- This piece carries the waist motor of a robot arm and lets its belt be tensioned.
- Datum: the motor's axis and the milled face of two rails under a cast deck. +u points away from the driven pulley.
- Deck: M4 threads at u = -24 and 16, v = ±48.5. The motor comes through a window between the rails.
- Motor: 2.9 kg, 80 mm square flange lying in the rail face, pilot 70 mm across and 2.5 mm high, four 5.5 mm holes on a 90 mm circle at 45°. Its screws come from the motor's side.
- Belt adjustment: 2 mm each way along u.
- The belt pulls along u, up to 330 N beyond its pretension.
- Room: side walls 58 mm either side of the axis, an end wall 46 mm beyond it, and a pulley hub turning from 7 mm below the rail face.
- Dry, closed housing; 1,500 a year.

The screws come from the motor's side, so the plate itself must hold their threads. It is 6 mm steel, which gives the M5 threads more than one diameter and stays 1 mm clear of the pulley hub. Laser-cut S235 with zinc suits a flat part; the four threads are drilled and tapped in a jig.

The plate is 81 mm along the belt and 111 mm across, so it keeps 2.5 mm off the side walls. A 70.3 mm hole centres the motor's pilot. Ears on both sides carry four slots, 4.5 mm wide and 8.5 mm long, which give the 2 mm of travel each way.

Friction holds the setting. Four M4 screws at about 3 kN each, with a friction of 0.15, resist 1.8 kN, against 330 N plus the pretension.

The part in build123d (millimetres):

```python
"""Motor plate 80. X is the brief's u; z = 0 lies on the rails, and Z points down, toward the pulley."""

import math
from collections import namedtuple
from build123d import *

STOCK = 2
PRINT = 20
LEAD_IN = 0.5
PITCH = {3: 0.5, 4: 0.7, 5: 0.8, 6: 1, 8: 1.25, 12: 1, 16: 1.5}
CLEARANCE = {3: 3.4, 4: 4.5, 5: 5.5, 6: 6.6, 8: 9}
DRILL_POINT = 140
Frame = namedtuple("Frame", "size pilot pcd screw count flange shaft key end_screw washer cap_d cap plate slots")
FRAME_80 = Frame(80, 70, 90, 5, 4, 8, 19, 6, 6, (24, 2), 50, 26, 6, [(u, v) for u in (-24, 16) for v in (-48.5, 48.5)])
FRAME_60 = Frame(60, 50, 70, 4, 4, 7, 14, 5, 5, (18, 1.5), 50, 24, 6, [(u, v) for u in (-20, 2) for v in (-38, 38)])  # a smaller motor's frame, which this plate does not use
BELT_TRAVEL = 2
PLATE_SCREW = 4
ADD = Mode.ADD
CUT = Mode.SUBTRACT
CENTRE = [(0, 0)]


def level(z, way=1, x=0, y=0, turn=0):
    return Plane(Plane((x, y, z), (way, 0, 0), (0, 0, way)).location * Rot(0, 0, turn))


def polar(radius, *angles):
    return [(radius * math.cos(math.radians(a)), radius * math.sin(math.radians(a))) for a in angles]


def bolt_circle(d, count, start=0):
    return polar(d / 2, *(start + 360 * k / count for k in range(count)))


def spots(screws):
    return [screw[:2] for screw in screws]


def panel(width, height, radius=0, at=CENTRE):
    with BuildSketch() as outline:
        with Locations(*at):
            RectangleRounded(width, height, radius) if radius else Rectangle(width, height)
    return outline.sketch


def discs(d, at=CENTRE):
    with BuildSketch() as outline:
        with Locations(*at):
            Circle(d / 2)
    return outline.sketch


def pierced(outline, *openings):
    with BuildSketch() as blank:
        add(outline)
        for opening in openings:
            add(opening, mode=CUT)
    return blank.sketch


def figure(*points):
    """A polygon; a third number on a corner is its radius."""
    if sum(a[0] * b[1] - b[0] * a[1] for a, b in zip(points, points[1:] + points[:1])) < 0:
        points = points[::-1]
    with BuildSketch() as outline:
        Polygon(*spots(points), align=None)
        for u, v, *radius in points:
            if radius:
                fillet(outline.vertices().sort_by_distance((u, v, 0))[0], radius[0])
    return outline.sketch


def prisms(sketch, plane, start, end, taper=0):
    foot, way = plane.offset(start), plane.z_dir * math.copysign(1, end - start)
    solids = [Solid.extrude(face.moved(foot.location), way * abs(end - start)) for face in sketch.faces()]
    if taper:
        return [s.draft([f for f in s.faces() if abs(f.normal_at().dot(way)) < 0.5], Plane(foot.origin, z_dir=way), taper) for s in solids]
    return solids


def revolved(profile, plane=Plane.XY):
    return Solid.revolve(figure(*profile).face().moved(Plane.XZ.location), 360, Axis.Z).moved(plane.location)


def pad(sketch, plane, start, end, mode=ADD, taper=0):
    """The sketch extruded from start to end over the plane, narrowing by the taper."""
    add(prisms(sketch, plane, start, end, taper), mode=mode)


Facing = namedtuple("Facing", "plane width height")
Track = namedtuple("Track", "plane points width above", defaults=(STOCK + 1,))  # straight cuts of an end mill that leave a seat
Slot = namedtuple("Slot", "plane points width depth")  # a closed path of an end mill, cut in levels
Flank = namedtuple("Flank", "plane start end height rough d", defaults=(20,))  # a wall that stands on the plane, with its stock and the end mill on the left
Bore = namedtuple("Bore", "plane d depth rough seat above", defaults=(False, STOCK + 1))  # rough: the hole that is there already
Spigot = namedtuple("Spigot", "plane d height rough")  # stands on the plane
Groove = namedtuple("Groove", "plane radius start end width depth")
Gland = namedtuple("Gland", "plane d width depth")  # a face groove outside d
Recess = namedtuple("Recess", "plane d width bore")  # a retaining ring's groove in a bore; it stands on the plane
Contour = namedtuple("Contour", "plane width height radius depth")  # a rounded rectangle, cut from outside
Holes = namedtuple("Holes", "plane points d depth kind", defaults=("drill",))  # drill, tap, ream or flat


def drilled(holes):
    """Diameter and full depth of the drill that goes ahead of a tap or reamer."""
    if holes.kind == "tap":
        return round(holes.d - PITCH[holes.d] + 0.01, 1), holes.depth + 2 * PITCH[holes.d]
    return (round(holes.d - 0.2, 1), holes.depth + 1) if holes.kind == "ream" else (holes.d, holes.depth)


def swept(cut):
    """The solids that a machined feature takes away."""
    if isinstance(cut, Facing):
        return prisms(panel(cut.width, cut.height), cut.plane, 0, 3 * STOCK)
    if isinstance(cut, Track):
        with BuildSketch() as slots:
            for a, b in zip(cut.points, cut.points[1:]):
                SlotCenterPoint((Vector(a) + Vector(b)) / 2, b, cut.width)
        return prisms(slots.sketch, cut.plane, 0, cut.above)
    if isinstance(cut, Slot):
        return swept(Track(cut.plane.offset(-cut.depth), cut.points + cut.points[:1], cut.width, cut.depth + 1))
    if isinstance(cut, Flank):
        left = Vector(0, 0, cut.d / 2).cross((Vector(cut.end) - Vector(cut.start)).normalized())
        return swept(Track(cut.plane, [left + cut.start, left + cut.end], cut.d, cut.height))
    if isinstance(cut, Bore):
        r = cut.d / 2
        mouth = [(r, -LEAD_IN), (r + 2 * LEAD_IN, LEAD_IN), (r, LEAD_IN)] if cut.seat else []
        return [revolved([(0, -cut.depth), (r, -cut.depth), *mouth, (r, cut.above), (0, cut.above)], cut.plane)]
    if isinstance(cut, Spigot):
        r, out = cut.d / 2, cut.rough / 2 + 1
        return [revolved([(r, 0), (out, 0), (out, cut.height + LEAD_IN), (r - 2 * LEAD_IN, cut.height + LEAD_IN), (r, cut.height - LEAD_IN)], cut.plane)]
    if isinstance(cut, Groove):
        with BuildSketch() as slot:
            SlotArc(Edge.make_three_point_arc(*polar(cut.radius, cut.start, (cut.start + cut.end) / 2, cut.end)), cut.width)
        return prisms(slot.sketch, cut.plane, -cut.depth, 1)
    if isinstance(cut, Gland):
        return prisms(pierced(discs(cut.d + 2 * cut.width), discs(cut.d)), cut.plane, -cut.depth, 1)
    if isinstance(cut, Recess):
        return prisms(discs(cut.d), cut.plane, 0, cut.width)
    if isinstance(cut, Contour):
        return prisms(pierced(panel(cut.width + PRINT, cut.height + PRINT), panel(cut.width, cut.height, cut.radius)), cut.plane, -cut.depth, 1)
    d, depth = drilled(cut)
    point = 0 if cut.kind == "flat" else d / 2 / math.tan(math.radians(DRILL_POINT / 2))
    pilot = [(d / 2, -depth), (d / 2, -cut.depth)] if d < cut.d else []
    tool = revolved([(0, -depth - point), *pilot, (cut.d / 2, -cut.depth), (cut.d / 2, 1), (0, 1)])
    return [tool.moved(cut.plane.location * Pos(*at)) for at in cut.points]


def machine(cuts):
    """Faces and seats first, then the holes."""
    for holes in (False, True):
        if tools := [solid for cut in cuts if isinstance(cut, Holes) == holes for solid in swept(cut)]:
            add(tools, mode=CUT)


def motor_holes(frame):
    return bolt_circle(frame.pcd, frame.count, 45)


def flat(outline, thickness, cuts=()):
    with BuildPart() as plate:
        pad(outline, Plane.XY, 0, thickness)
        machine(cuts)
    return plate.part


def motor_plate_cuts(frame):
    return [Holes(level(frame.plate), motor_holes(frame), frame.screw, frame.plate + 2, "tap")]


frame = FRAME_80

half, (first, _), (last, ear) = frame.size / 2 + 0.5, frame.slots[0], frame.slots[-1]
edge = [(-half, half - 1, 3), (first - 9, ear + 7, 3)] if first - 9 > 4 - half else [(-half, ear + 7, 3)]
if first - 8 < -half:
    edge = [(-half, half - 5, 3), (first - 8, half + 3, 3), (first - 8, ear + 7, 3)]
nose = [(half - 4.5, half, 3), (half, half - 8, 3)] if frame is FRAME_60 else [(half, half - 1, 3)]  # only the smaller motor's plate has its nose cut back
edge += [(last + 8, ear + 7, 3), *nose]
with BuildSketch() as slots:
    with Locations(*frame.slots):
        SlotCenterToCenter(2 * BELT_TRAVEL, CLEARANCE[PLATE_SCREW])
outline = figure(*edge, *((u, -v, r) for u, v, r in edge[::-1]))

result = flat(pierced(outline, discs(frame.pilot + 0.3), slots.sketch), frame.plate, motor_plate_cuts(frame))
```
